- Carries a robot joint's motor and circuit board, and clamps the gear parts in front of it.
- Datum: front face. Angles seen from the rear.
- Thrust plate: 0.3 mm thick, 46.2 mm across with an 11 mm bore, clamped against the front face. It parts the leads from the gears.
- Housing: 46.5 mm bore; four ledges at 12.16 mm with M2 threads at 25.3 mm radius, 45.6° and every 90°.
- Stator: 18 mm bore with a 0.5 mm flat at 270°, from 3.1 to 11.1 mm; its winding starts at 1.8 mm. It reacts 0.9 N m and sheds 95 W for seconds.
- Rotor: 43.2 mm across, around the stator, from 3.1 to 13.7 mm, 2,880 rpm. Its shaft has two 5 x 9 x 3 mm bearings, starting at 0.1 and 6.1 mm, the rear one sprung.
- Five leads, up to 1.3 mm thick, go from the winding's front to a housing keyway at 57°, and must not touch the rotor.
- Board: at 15.2 mm, M1.6 screws at 24.8 mm radius, 147, 237 and 327°.
- 3,000 a year.

One piece holds both bearings and the stator, so the air gap doesn't depend on a joint between parts. It is turned from 6061-T6, which also leads the winding's heat out to the housing, and the duct and ears are then milled.

The central boss is 17.96 mm with a flat, for bonding the stator on, and has a 9.02 mm bearing seat at each end. The floor around the boss is 1.2 mm thick. A skirt with a 44 mm bore stands 0.4 mm outside the rotor and carries the board on its ears. The leads leave through a 6 mm duct under the rim and rise outside the skirt, which keeps them off the rotor. The ear at 57° is cut short to let them by, so the board has three screws there and not four. The ears' undersides lie at 12.2 mm, 0.04 mm above the ledges, so the four M2 screws press on the gear parts first.

CAD program (CadQuery, mm):

```python
"""Partition. Wall between gears and motor, with the stator's boss and a skirt that carries the board."""

from math import cos, hypot, radians, sin
import cadquery as cq

LEAD_IN = 0.3
SLIP, CLOSE = 0.04, 0.02  # play on the diameter of pilots and bonded seats
SMALL_CLEARANCE = {1.6: 1.8, 2: 2.2, 3: 3.2}  # ISO 273, medium for M1.6, fine for M2 and M3
OUTPUT_FACE, INPUT_FACE = 8, 3
WASHER_T = 0.2
END_PLAY = 0.05
SUN_WASHER_T = 0.5
SUN_WASHER_SUNK = 0.3
MAIN_W = 5
LIP_T = 1.4
MAIN_SETBACK = 0.1
CAGE_PLATE_T = 2.5
POST_H = OUTPUT_FACE + 2 * (WASHER_T + END_PLAY)
CARRIER_T = 2.8
THRUST_PLATE_T = 0.3
BORE_D = 46.5
EAR_ANGLE = 57
EAR_R = 24.8
EAR_SPAN = 5
POCKET_R = 2.6
EAR_T, EAR_PLAY, PARTITION_ROOT_R = 3, 0.05, 1.3
EAR_SCREW_M = 2
PARTITION_T, PARTITION_RIM_T, PARTITION_RIM_BORE, SKIRT_BORE = 1.2, 2.6, 37.8, 44
SKIRT_RELIEF_D, SKIRT_RELIEF_H = 45.2, 1  # keeps the bare skirt away from the solder joints under the board
DUCT_W, DUCT_H, DUCT_START = 6, 1.7, 12.3
BOSS_D, BOSS_SHOULDER_D, BOSS_FLAT, BOSS_RECESS_D = 18, 20, 0.5, 11
STACK = 8
END_TURN = 1.3
END_TURN_GAP = 0.6
WEB_T = 0.9
WEB_GAP = 0.4
SMALL_D = 9
SMALL_W = 3
SMALL_SHOULDER_D = 7.8
SPACER_L = 3
WAVE_H = 0.5
ENCODER_T = 0.9
ENCODER_GAP = 0.6
BOARD_SCREW_M = 1.6
RING_AT = LIP_T
FRONT_MAIN_AT = RING_AT + MAIN_SETBACK
CAGE_AT = FRONT_MAIN_AT + MAIN_W
REAR_MAIN_AT = CAGE_AT + POST_H
CAGE_PLATE_END = REAR_MAIN_AT + CAGE_PLATE_T
SUN_WASHER_AT = CAGE_PLATE_END - SUN_WASHER_SUNK
CARRIER_AT = SUN_WASHER_AT + SUN_WASHER_T + 2 * END_PLAY
INPUT_PLANET_AT = CARRIER_AT + CARRIER_T + WASHER_T + END_PLAY
THRUST_PLATE_AT = INPUT_PLANET_AT + INPUT_FACE + END_PLAY
PARTITION_AT = THRUST_PLATE_AT + THRUST_PLATE_T
FRONT_SMALL_AT = PARTITION_AT + 2 * END_PLAY
REAR_SMALL_AT = FRONT_SMALL_AT + SMALL_W + SPACER_L
HUB_AT = REAR_SMALL_AT + SMALL_W
STACK_AT = PARTITION_AT + PARTITION_T + END_TURN_GAP + END_TURN
WEB_AT = STACK_AT + STACK + END_TURN + WEB_GAP
BELL_END = WEB_AT + WEB_T
BOARD_AT = BELL_END + ENCODER_GAP + ENCODER_T


def turned(outline):
    """A turned piece, from its (diameter, z) corners."""
    points = [(d / 2, z) for d, z in outline]
    return cq.Workplane("XZ").polyline(points).close().revolve(360, (0, 0), (0, 1))


def bored(d, depth):
    """A flat-bottomed hole, down from the partition's open end."""
    return cq.Workplane("XY", origin=(0, 0, PARTITION_L - depth)).circle(d / 2).extrude(depth)


def in_corner(out, across, angle=EAR_ANGLE):
    """A spot in a corner pocket, out from the axis along its keyway, and across it."""
    a = radians(angle)
    return out * cos(a) - across * sin(a), out * sin(a) + across * cos(a)


EAR_ANGLES = [EAR_ANGLE + 90 * k for k in range(4)]
WIDE_EARS = {angle: [0, -EAR_SPAN] for angle in EAR_ANGLES}
PARTITION_EARS = {**WIDE_EARS, EAR_ANGLE: [-EAR_SPAN]}
BOARD_EARS = {angle: [0] for angle in EAR_ANGLES[1:]}
EAR_SCREW_SPOTS = [in_corner(EAR_R, -EAR_SPAN, angle) for angle in EAR_ANGLES]
BOARD_SCREW_SPOTS = [in_corner(EAR_R, 0, angle) for angle in BOARD_EARS]


def eared(d, ears, r, root_r, t, reach=EAR_R):
    """A disc with ears of corner radius r; each has its angle, and takes in one or two spots across it."""
    disc = cq.Workplane("XY").circle(d / 2).extrude(t)
    length = reach - d / 4 + 2 * r
    for angle, spots in ears.items():
        ear = cq.Workplane("XY").center((reach + d / 4) / 2, sum(spots) / len(spots))
        if len(spots) > 1:
            ear = ear.rect(length, max(spots) - min(spots) + 2 * r).extrude(t).edges("|Z").fillet(r)
        else:
            ear = ear.slot2D(length, 2 * r).extrude(t)
        disc = disc.union(ear.rotate((0, 0, 0), (0, 0, 1), angle))

    def at_root(edge):
        c = edge.Center()
        return abs(hypot(c.x, c.y) - d / 2) < 1e-4 and abs(c.y) > 1e-4

    return disc.edges("|Z").filter(at_root).fillet(root_r)


def boss(d, length):
    """The stator's seat, clocked by a flat."""
    beyond_flat = (
        cq.Workplane("XY")
        .box(d, d, length, centered=(True, False, False))
        .translate((0, BOSS_FLAT - d / 2 - d, 0))
    )
    return (
        cq.Workplane("XY").circle(d / 2).extrude(length)
        .cut(beyond_flat)
        .faces(">Z").edges().chamfer(LEAD_IN)
    )


PILOT_D = BORE_D - SLIP  # of the partition, in the housing's bore
PARTITION_L, BOSS_END = BOARD_AT - PARTITION_AT, STACK_AT + STACK - PARTITION_AT
SMALL_SEAT_D = SMALL_D + CLOSE  # the front bearing is bonded, the rear one slides on its spring
FRONT_SEAT_END, REAR_SEAT_START = FRONT_SMALL_AT + SMALL_W - PARTITION_AT, REAR_SMALL_AT - WAVE_H - PARTITION_AT
PARTITION_BORE = [
    (SMALL_SEAT_D + 2 * LEAD_IN, 0), (SMALL_SEAT_D, LEAD_IN), (SMALL_SEAT_D, FRONT_SEAT_END), (SMALL_SHOULDER_D, FRONT_SEAT_END),
    (SMALL_SHOULDER_D, REAR_SEAT_START), (SMALL_SEAT_D, REAR_SEAT_START), (SMALL_SEAT_D, HUB_AT - LEAD_IN - PARTITION_AT),
    (SMALL_SEAT_D + 2 * LEAD_IN, HUB_AT - PARTITION_AT), (BOSS_RECESS_D, HUB_AT - PARTITION_AT), (BOSS_RECESS_D, BOSS_END)]

partition = turned([(0, 0), (PILOT_D - 2 * LEAD_IN, 0), (PILOT_D, LEAD_IN), (PILOT_D, PARTITION_L), (0, PARTITION_L)])
partition_ears = eared(PILOT_D, PARTITION_EARS, POCKET_R - EAR_PLAY, PARTITION_ROOT_R, EAR_T)
partition = partition.union(partition_ears.translate((0, 0, PARTITION_L - EAR_T)))

# motor room
partition = (
    partition
    .cut(bored(SKIRT_RELIEF_D, SKIRT_RELIEF_H))
    .cut(bored(SKIRT_BORE, PARTITION_L - PARTITION_RIM_T))
    .cut(bored(PARTITION_RIM_BORE, PARTITION_L - PARTITION_T))
)

# duct that takes the motor's leads out under the rim, so that the skirt stands between them and the rotor
duct = (
    cq.Workplane("XY")
    .center(DUCT_START + BORE_D / 4, 0)
    .slot2D(BORE_D / 2, DUCT_W)
    .extrude(DUCT_H)
    .rotate((0, 0, 0), (0, 0, 1), EAR_ANGLE)
)
partition = partition.cut(duct)

# boss with the stator's shoulder and both bearing seats
shoulder = cq.Workplane("XY").circle(BOSS_SHOULDER_D / 2).extrude(STACK_AT - PARTITION_AT)
partition = (
    partition
    .union(shoulder)
    .union(boss(BOSS_D - SLIP, BOSS_END))
    .cut(turned([(0, 0), *PARTITION_BORE, (0, BOSS_END)]))
)

ear_screw_holes = (
    cq.Workplane("XY").pushPoints(EAR_SCREW_SPOTS).circle(SMALL_CLEARANCE[EAR_SCREW_M] / 2).extrude(PARTITION_L)
)
board_screw_holes = cq.Workplane("XY").pushPoints(BOARD_SCREW_SPOTS).circle(BOARD_SCREW_M / 2).extrude(PARTITION_L)

result = partition.cut(ear_screw_holes).cut(board_screw_holes)
```
